Each side thruster of an underwater drone sits in a duct made of two halves, and this half serves below on one side and, turned over, above on the other, so 6,000 are needed a year. With x forward, w outboard from the centreline and z away from the seam, the thruster's axis is at w = 119, z = 0; its ring is 65 mm across and 44 mm long about x = −50, with a 71 x 3 mm flange at the middle, two keys 4 mm wide that reach 36.5 mm from the axis, and a 6 mm guard ahead with two lugs 4 mm wide. Keys and lugs lie in the seam, and there the motor's lead, three 1.8 mm cores side by side, leaves inboard at x = −31. The thruster pushes 13 N either way at 0.095 N m of torque, which peaks at 0.118 N m. The other half brings 3 mm lugs with screw holes at (−7, 82.5), (−7, 156) and (−80, 82.5); a 4 mm keel plate of 53 g, with two 7 mm holes in line with the posts, must be clamped against the outer cover, whose posts meet the plate at z = 44.3, x = −29 and −66, w = 123, each with a seat 6.6 mm across sunk 1.2 mm into its end, and both ends of the duct finish flush in the hull's surface.

Splitting the duct at the seam lets the thruster be laid in and trapped. A groove in the wall holds its flange, which takes the 13 N both ways, and 2.1 mm notches in the split face make slots with the other half for the keys, the guard's lugs and the motor's lead.

I choose injection-moulded polycarbonate with a 2.2 mm wall that follows the passage outside. The bore is 65.2 mm round the thruster's ring and guard, and 60 mm just ahead of them and behind them. Ahead it swells and then runs out in a long oval scarf in the hull's flank; behind it opens into a bell.

Three lugs, 8 mm deep, have pilot holes for 2.9 mm screws that come through the other half's 3 mm lugs. These holes, like those in the bosses on the crest, are 2.5 mm wide at the middle of their draft, about 0.85 of the screw, and run from 2.4 to 2.6 mm. Holes of 2.2 to 2.4 mm would be too tight for polycarbonate: threads formed so deep leave a stress that can crack it.

On the crest, two ribs bear on the keel plate, and a boss on each passes through it. The bosses stop 0.2 mm short of the cover's seats, so the screws clamp the plate and it cannot rattle.

The part in build123d (millimetres):

```python
"""Duct trough, drawn above the seam, z = 0.

The functions draw it to port, where y is the brief's w; the last step mirrors it to starboard, so in the result w is -y.
"""

import math
from functools import cache
from build123d import *

FRONT_X, REAR_X = 70, -128  # lift thrusters
DRIVE_X, DRIVE_Y = -50, 119  # middle of the drive thrusters
WALL = 2.4
GAP = 0.2  # between neighbouring mouldings
RIBS = [
    [(215, 0, 24), (213, 24, 23), (206, 48, 21), (198, 65, 19), (190, 76, 16)],
    [(207, 0, 33), (204, 24, 33), (196, 47, 32), (187, 65, 29), (180, 81, 18)],
    [(173, 0, 42), (171, 24, 42), (167, 48, 42), (164, 73, 37), (172, 83, 20), (169, 93, 16), (155, 116, 13), (131, 135, 11)],
    [(129, 0, 47), (124, 23, 47), (112, 42, 48), (121, 76, 42), (125, 85, 23), (122, 94, 19), (107, 119, 14), (104, 145, 10)],
    [None, None, (93, 53, 48), (95, 78, 44), (96, 87, 25), None, (83, 132, 12), (80, 152, 10)],
    [None, None, (70, 58, 49), (68, 82, 48), (70, 94, 30), None, (60, 140, 10), (59, 156, 9)],
    [None, None, (48, 54, 50), (45, 91, 50), (51, 107, 35), None, (42, 144, 9), (42, 158, 9)],
    [(12, 0, 50), (17, 23, 50), (29, 43, 50), (28, 96, 52), (38, 123, 38), (29, 140, 30), (25, 147, 14), (28, 160, 9)],
    [(-3, 0, 50), (0, 26, 50), (9, 53, 50), (12, 90, 52), (20, 122, 51), (19, 145, 40), (17, 157, 24), (15, 161, 9)],
    [(-22, 0, 49), (-20, 26, 49), (-12, 54, 49), (-9, 87, 51), (-6, 119, 54), (-6, 144, 44), (-6, 159, 26), (-6, 162, 9)],
    [(-42, 0, 48), (-42, 26, 48), (-41, 54, 48), (-44, 84, 50), (-44, 116, 55), (-44, 144, 46), (-44, 160, 28), (-44, 163, 9)],
    [(-60, 0, 47), (-62, 24, 47), (-70, 49, 47), (-86, 80, 48), (-91, 111, 52), (-91, 140, 45), (-90, 157, 27), (-88, 161, 9)],
    [(-75, 0, 46), (-79, 21, 46), (-91, 38, 45), (-107, 78, 45), (-102, 107, 51), (-100, 138, 43), (-98, 155, 26), (-98, 160, 9)],
    [None, None, (-108, 49, 42), (-119, 70, 39), (-109, 96, 37), (-103, 127, 33), (-102, 146, 13), (-109, 158, 9)],
    [None, None, (-128, 53, 37), (-134, 63, 33), (-127, 74, 27), None, (-120, 143, 9), (-124, 156, 9)],
    [None, None, (-149, 49, 33), (-152, 59, 27), (-149, 65, 20), None, (-143, 133, 10), (-142, 151, 9)],
    [(-182, 0, 36), (-178, 21, 36), (-166, 38, 33), (-169, 58, 23), (-168, 69, 16), (-176, 91, 14), (-164, 117, 11), (-157, 144, 9)],
    [(-194, 0, 23), (-192, 25, 23), (-187, 46, 21), (-185, 63, 19), (-186, 78, 16), (-186, 97, 14), (-176, 120, 11), (-168, 136, 9)],
    [(-208, 0, 10), (-207, 28, 10), (-205, 53, 10), (-201, 72, 10), (-198, 87, 9), (-194, 103, 9), (-186, 118, 9), (-178, 127, 9)],
]
MOUND_TOP, MOUND_LIP = 55, 2
MOUNDS = {FRONT_X: ((47, -2), (42, 0), (36, 2)), REAR_X: ((44, -3), (41, 0), (35, 3))}  # control rings: radius, height above the top
KEEL_SCREWS = ((-29, 123, -44.3), (-66, 123, -44.3))  # x, y and z of the cover's post ends, negative as they lie below the seam; the screws clamp the duct and the keel plate to the outer cover
BOSS_D = 6.4
PILOT_D = 2.5  # half way along the drafted holes: about 0.85 of the 2.9 mm screws, since polycarbonate can crack round deeper threads
SPIGOT = 1.2
DRAFT = 0.6
RIB = 1.3  # at its free edge
DUCT_WALL = 2.2
INLET = ((-26, 89, 149, 30), (-12, 89, 149, 30), (2, 88.5, 149, 30.5), (16, 87, 148, 32), (30, 85, 143, 33), (44, 84, 136, 31), (58, 84, 128, 28),
         (72, 84.5, 120, 25), (84, 86, 114, 20), (92, 88, 108, 13), (96, 91, 103, 6))
OUTLET = ((-68, 89, 149, 30), (-77, 89, 149, 30), (-86, 89, 149, 30), (-94, 89, 149, 31), (-101, 89, 148, 32), (-107, 89, 142, 33), (-114, 89, 135, 33), (-124, 89, 130, 33))
DUCT_LUGS = ((-7, 82.5), (-7, 156), (-80, 82.5))
LUG_BOSS = 8
KEEL_RIB = (106, 130)  # from y, to y: the keel weight's seat on the duct
RING_R = 32.5
RING_HALF = 22
FLANGE_R, FLANGE_HALF = 35.5, 1.5
KEY_W = 4
KEY_HALF = 14
GUARD_L = 6
KEEL_T = 4


def turned(*outline):
    """A solid of revolution about z through (radius, z) corners."""
    with BuildPart() as part:
        with BuildSketch(Plane.XZ):
            Polygon(*outline, align=None)
        revolve(axis=Axis.Z)
    return part.part


def peg(x, y, d, tip, root):
    """A drafted round boss or core pin along z, d across at its tip."""
    grow = abs(root - tip) * math.tan(math.radians(DRAFT))
    return Pos(x, y) * turned((0, tip), (d / 2, tip), (d / 2 + grow, root), (0, root))


def fin(x0, x1, y0, y1, tip, root):
    """A drafted rib or slot along z that covers that rectangle at its tip."""
    with BuildPart() as part:
        with BuildSketch(Plane.XY.offset(tip)), Locations(((x0 + x1) / 2, (y0 + y1) / 2)):
            Rectangle(abs(x1 - x0), abs(y1 - y0))
        extrude(amount=root - tip, taper=-DRAFT)
    return part.part


def ovals(sections, ruled=False):
    """A loft along x through upright ellipses (x, y, half width, half height)."""
    turns = [k * math.pi / 8 for k in range(16)]
    rings = [[(x, y + a * math.sin(t), -b * math.cos(t)) for t in turns] for x, y, a, b in sections]
    return Solid.make_loft([Wire([Edge.make_spline(ring, periodic=True, parameters=list(range(17)))]) for ring in rings], ruled)


def along_x(x, y=0):
    """Places a piece that is drawn along z so that it looks forward."""
    return Plane(origin=(x, y, 0), x_dir=(0, 1, 0), z_dir=(1, 0, 0)).location


@cache
def control_net():
    """The ribs as a net of quads. Its free edges run down to the seam, or up to the top of a mound; the quads beyond only steer the surface."""
    at = {(i, side * j): Vector(p[0], side * p[1], p[2]) for i, rib in enumerate(RIBS) for j, p in enumerate(rib) if p for side in (1, -1)}
    cells = [((i, j), (i, j + 1), (i + 1, j + 1), (i + 1, j)) for i, j in at]
    quads = [q for q in cells if all(v in at for v in q)]
    sides = {(q[k - 1], q[k]) for q in quads for k in range(4)}
    after = {a: b for a, b in sorted(sides) if (b, a) not in sides}
    before = {b: a for a, b in after.items()}
    beyond = []
    for a, b in after.items():
        p = at[a]
        if abs(a[1]) <= 2 and 0 < a[0] < len(RIBS) - 1:
            x = min(MOUNDS, key=lambda axis: abs(p.X - axis))
            turn = round(math.degrees(math.atan2(p.Y, p.X - x)) / 22.5) * 22.5
            rings = [Vector(r, 0, MOUND_TOP + z).rotate(Axis.Z, turn) + (x, 0, 0) for r, z in MOUNDS[x]]
        else:
            way = sum((Vector(d.Y, -d.X).normalized() for d in (at[b] - p, p - at[before[a]])), Vector())
            flare = way.normalized() * (1 + 0.08 * p.Z)
            rings = [Vector(p.X, p.Y, 0) + flare, Vector(p.X, p.Y, -p.Z) + flare * 0.4]
        at.update({(*a, k): ring for k, ring in enumerate(rings)})
        ours, theirs = ([v] + [(*v, k) for k in range(len(rings))] for v in (a, b))
        *strip, last = zip(theirs, ours, ours[1:], theirs[1:])
        quads += strip
        beyond.append(last)
    return at, quads, beyond


@cache
def patches():
    """A bicubic patch for each quad, as 4 x 4 poles: together they are one smooth subdivision surface."""
    at, quads, beyond = control_net()
    around = {v: [q for q in quads + beyond if v in q] for v in at}

    @cache
    def inner(q, v):
        k, n = q.index(v), len(around[v])
        return (at[v] * n + (at[q[k - 1]] + at[q[k - 3]]) * 2 + at[q[k - 2]]) / (n + 5)

    @cache
    def edge(v, w):
        near = [inner(q, v) for q in around[v] if w in q]
        return sum(near, Vector()) / len(near)

    return [[[edge(a, a), edge(a, d), edge(d, a), edge(d, d)],
             [edge(a, b), inner(q, a), inner(q, d), edge(d, c)],
             [edge(b, a), inner(q, b), inner(q, c), edge(c, d)],
             [edge(b, b), edge(b, c), edge(c, b), edge(c, c)]] for q in quads for a, b, c, d in [q]]


@cache
def normals():
    """The outward normal at 4 x 4 points of each patch: level along the seam, and alike where patches meet."""
    faces = [Face.make_bezier_surface(net) for net in patches()]
    spots = [[[face.position_at(u / 3, v / 3) for v in range(4)] for u in range(4)] for face in faces]
    name = lambda p: tuple(round(c + 0.00037, 3) for c in p)
    summed = {}
    for face, grid in zip(faces, spots):
        for u, row in enumerate(grid):
            for v, p in enumerate(row):
                summed[name(p)] = summed.get(name(p), Vector()) + face.normal_at(u / 3, v / 3)

    def normal(p):
        n = summed[name(p)].normalized()
        return Vector(n.X, n.Y, 0 if abs(p.Z) < 1e-6 else MOUND_LIP / WALL if abs(p.Z - MOUND_TOP) < 1e-6 else n.Z)

    return [[[(p, normal(p)) for p in row] for row in grid] for grid in spots]


def poles(p):
    """Those of the cubic through four points."""
    return [p[0], (p[1] * 18 - p[0] * 5 - p[2] * 9 + p[3] * 2) / 6, (p[2] * 18 - p[3] * 5 - p[1] * 9 + p[0] * 2) / 6, p[3]]


@cache
def surface(depth):
    """The upper skin at that depth under its outside: its faces with the flat tops of the mounds, and its outlines at the seam."""
    faces, low, high = [], [], []
    for grid in normals():
        rows = [poles([p - n * depth for p, n in row]) for row in grid]
        net = list(zip(*map(poles, zip(*rows))))
        faces.append(Face.make_bezier_surface(net))
        for rim, z in ((low, 0), (high, MOUND_TOP)):
            if all(abs(row[3][0].Z - z) < 1e-6 for row in grid):
                rim.append(Edge.make_bezier(*(row[3] for row in net)))
    return faces + [Face(w) for w in Wire.combine(high)], Wire.combine(low)


def seam_face(depth):
    outline, *loops = sorted(surface(depth)[1], key=lambda w: -w.length)
    return Face(outline, loops)


@cache
def hull(depth=0):
    """All that lies under the upper skin at that depth, down to the seam."""
    return Solid(Shell([*surface(depth)[0], seam_face(depth)]))


@cache
def duct_form(out):
    """The port duct's passage with its seat for the thruster, grown by out."""
    def grown(rows):
        for k, (x, y0, y1, h) in enumerate(rows):
            a, b = rows[max(k - 1, 0)], rows[min(k + 1, len(rows) - 1)]
            lean = math.atan((a[3] - b[3]) / (b[0] - a[0])) if x > 60 else 0
            yield x + out * math.sin(lean), (y0 + y1) / 2, (y1 - y0) / 2 + out * math.cos(lean), h + out * math.cos(lean)

    r, f, half = RING_R + 0.1 + out, FLANGE_R + 0.2 + out, FLANGE_HALF + 0.1 + out
    aft, fore = -RING_HALF - 0.1 - out, RING_HALF + GUARD_L + 0.1 + out
    seat = turned((0, aft - 1), (r, aft), (r, -half - 0.1), (f, -half), (f, half), (r, half + 0.1), (r, fore), (0, fore + 1))
    return (along_x(DRIVE_X, DRIVE_Y) * Rot(0, 0, -90) * seat).fuse(ovals(grown(INLET)), ovals(grown(OUTLET)))


def duct_slots():
    """Notches in the duct's seam for the thruster's keys, its lead and the guard's lugs."""
    return fin(DRIVE_X - KEY_HALF - 0.1, DRIVE_X + RING_HALF + GUARD_L, DRIVE_Y - 40, DRIVE_Y + 40, KEY_W / 2 + 0.1, -1)


def duct_lugs(high):
    with BuildPart() as lugs:
        with BuildSketch():
            for x, y in DUCT_LUGS:
                with Locations((x, y + math.copysign(3, DRIVE_Y - y))):
                    SlotCenterToCenter(6, BOSS_D, rotation=90)
        extrude(amount=high, taper=DRAFT)
    return lugs.part


def duct_holes(d):
    return [peg(x, y, d - 0.1, -0.5, LUG_BOSS + 0.5) for x, y in DUCT_LUGS]


def keel_seats(out=0):
    """On a duct's crest: bosses that pass through the keel weight, each on a rib that bears on it. They stop short of their seats, so that the screws clamp."""
    return [peg(x, y, BOSS_D + 2 * out, SPIGOT - z - GAP + out, 25).fuse(fin(x - RIB / 2 - out, x + RIB / 2 + out, KEEL_RIB[0] - out, KEEL_RIB[1] + out, out - z - KEEL_T, 25))
            for x, y, z in KEEL_SCREWS]


def duct_half(lug, hole):
    """The upper half of the port duct; its ends lie in the skin's surface. Either half lies below on one side, so both have the keel's seats."""
    with BuildPart() as duct:
        add(duct_form(DUCT_WALL))
        add(hull(), mode=Mode.INTERSECT)
        add([duct_lugs(lug), *keel_seats()])
        add([duct_form(0), duct_slots(), *duct_holes(hole)], mode=Mode.SUBTRACT)
        add([peg(x, y, PILOT_D - 0.1, RING_R + DUCT_WALL, 2 - z) for x, y, z in KEEL_SCREWS], mode=Mode.SUBTRACT)
    return duct.part


with BuildPart() as trough:
    mirror(duct_half(LUG_BOSS, PILOT_D), Plane.XZ)

result = trough.part
```
